Vapour of antimony, tellurium or zinc leaves an effusion cell through this part, which also forms the valve's seat. Heights count from the seating plane toward the mouth. A flat 23 mm disk presses there with 24 N and lifts 5 mm; its 5.2 mm wide ears reach radius 18.8 mm, on 3 mm rods at y = ±16.5 mm that come from behind. Below, a crucible of 24 mm bore joins by an M28 × 1 neck, 10 mm long. The part drops from the front through heater rings and a front ring of 41.4 mm bore; the front ring's face lies at 36 mm, with three M2.5 threads at radius 23 mm, one on the +x axis. A heat shield, a cap of 0.3 mm sheet and 54 mm outside diameter, fits over the rim under the same screws. A 2.5 mm thermocouple ends at −5.2 mm, at (−16.5, 3.95). It runs at up to 1000 °C in ultra-high vacuum, comes out for each refill, and must then find rods and thermocouple unseen. Yearly need: 40.

Seat, outlet cone, rod guides and crucible joint all have to line up, so one piece of turned graphite holds them. Graphite is clean at 1000 °C, takes the M28 × 1 thread and needs no tooling.

The aperture is 21 mm, which gives the 23 mm disk a lapped seat 1 mm wide: 24 N over 69 mm² is 0.35 MPa. Seat and cone are cut in one chucking. The cone opens from 26 to 39 mm, so vapour has 1.5 mm round the disk from the start. Two 6 mm grooves let the ears move and leave 1.3 mm of wall outside them.

The 41 mm body passes the rings with 0.2 mm a side, and a 4 mm thick rim lands on the front ring under three screws. Rod guides of 3.3 mm leave room for some deposit. They and the 3 mm thermocouple well start in funnels at the back, which catch the hidden tips. A second well lies opposite, so that the thermocouple survives if the part is tried half a turn out; the three screws fit one way only.

The part in OpenSCAD (millimetres):

```openscad
// Nozzle. The seat is z = 0.

$fn = 96;

eps = 0.01;
EDGE = 0.5;  // broken edges
SHEET_PLAY = 0.2;
PIN_PITCH = 7.9;
LEAD_Y = PIN_PITCH / 2;
SENSOR_X = 16.5;
WELL_D = 3;
FUNNEL_ANGLE = 60;
NOZZLE_WELL = 8;
NOZZLE_FUNNEL = 4.6;
LIP_SHIELD_D = 54;
LIP_SHIELD_T = 0.3;
RIM_T = 4;
MOUTH_D = 39;
MOUTH_CHAMFER = 1;
RIM_D = LIP_SHIELD_D - 2 * LIP_SHIELD_T - SHEET_PLAY;
RIM_SCREW_R = 23;
RIM_HOLE = 2.9;
NOZZLE_LEAD_IN = 1;
GROOVE_W = 6;
GROOVE_Y = 16.2;
NOZZLE_D = 41;
CONE_L = 40;
INLET_D = 26;
APERTURE = 21;
SEAT_T = 3;
JOINT_D = 28;
JOINT_PITCH = 1;
JOINT_L = 9;
ROD_Y = 16.5;
ROD_GUIDE = 3.3;  // with room for deposit
ROD_FUNNEL = 4.3;
NOZZLE_BACK = -SEAT_T - JOINT_L;
FLIP = [0, 180, 0];

function circle_of(r, n, start = 0) =
    [for (k = [0 : n - 1]) [r * cos(start + 360 * k / n), r * sin(start + 360 * k / n)]];

RIM_SCREWS = circle_of(RIM_SCREW_R, 3);
RODS = circle_of(ROD_Y, 2, 90);
NOZZLE_SENSOR = [-SENSOR_X, LEAD_Y];
NOZZLE_WELLS = [NOZZLE_SENSOR, [SENSOR_X, -LEAD_Y]];  // the second saves the thermocouple if the nozzle is tried half a turn out; the rim screws fit one way only

// The half section of a round piece, from [diameter, z] corners.
module section(corners) {
    polygon([for (c = corners) [c[0] / 2, c[1]]]);
}

// The length of a 118 degree drill point.
function point(d) = d / 2 / tan(59);

module drilled(d, depth) {
    rotate_extrude()
        section([[0, eps], [d, eps], [d, -depth], [0, -depth - point(d)]]);
}

function funnel_depth(mouth) = mouth / 2 / tan(FUNNEL_ANGLE / 2);

// The countersink that leads a rod or thermocouple into a hidden hole.
module funnel(mouth) {
    rotate_extrude()
        section([[0, eps], [mouth, eps], [mouth, 0], [0, -funnel_depth(mouth)]]);
}

// An outside diameter from z0 to z1 with both edges broken.
function rim(d, z0, z1, edge = EDGE) =
    let (step = z1 > z0 ? edge : -edge)
    [[d - 2 * edge, z0], [d, z0 + step], [d, z1 - step], [d - 2 * edge, z1]];

function relief(pitch) = max(2 * pitch, 1.1);

module holes(d, places) {
    for (p = places)
        translate(p) cylinder(d = d, h = 400, center = true);
}

under_rim = CONE_L - RIM_T;
run_out = -SEAT_T - relief(JOINT_PITCH);

module nozzle() {
    difference() {
        rotate_extrude()
            section([
                [APERTURE, 0],
                [INLET_D, 0],
                [MOUTH_D, CONE_L - MOUTH_CHAMFER],
                [MOUTH_D + 2 * MOUTH_CHAMFER, CONE_L],
                each rim(RIM_D, CONE_L, under_rim),
                [NOZZLE_D, under_rim],
                [NOZZLE_D, NOZZLE_BACK + NOZZLE_LEAD_IN],
                [NOZZLE_D - 2 * NOZZLE_LEAD_IN, NOZZLE_BACK],
                [JOINT_D, NOZZLE_BACK],
                [JOINT_D, run_out],
                [JOINT_D + 0.2, run_out],
                [JOINT_D + 0.2, -SEAT_T],
                [APERTURE, -SEAT_T]
            ]);

        // room for the disk's ears and nuts
        linear_extrude(CONE_L + eps)
            hull()
                for (y = [-GROOVE_Y, GROOVE_Y])
                    translate([0, y]) circle(d = GROOVE_W);

        holes(ROD_GUIDE, RODS);
        holes(RIM_HOLE, RIM_SCREWS);

        for (p = RODS)
            translate([p[0], p[1], NOZZLE_BACK]) rotate(FLIP)
                funnel(ROD_FUNNEL);

        for (p = NOZZLE_WELLS)
            translate([p[0], p[1], NOZZLE_BACK]) rotate(FLIP) {
                drilled(WELL_D, NOZZLE_WELL);
                funnel(NOZZLE_FUNNEL);
            }
    }
}

nozzle();
```
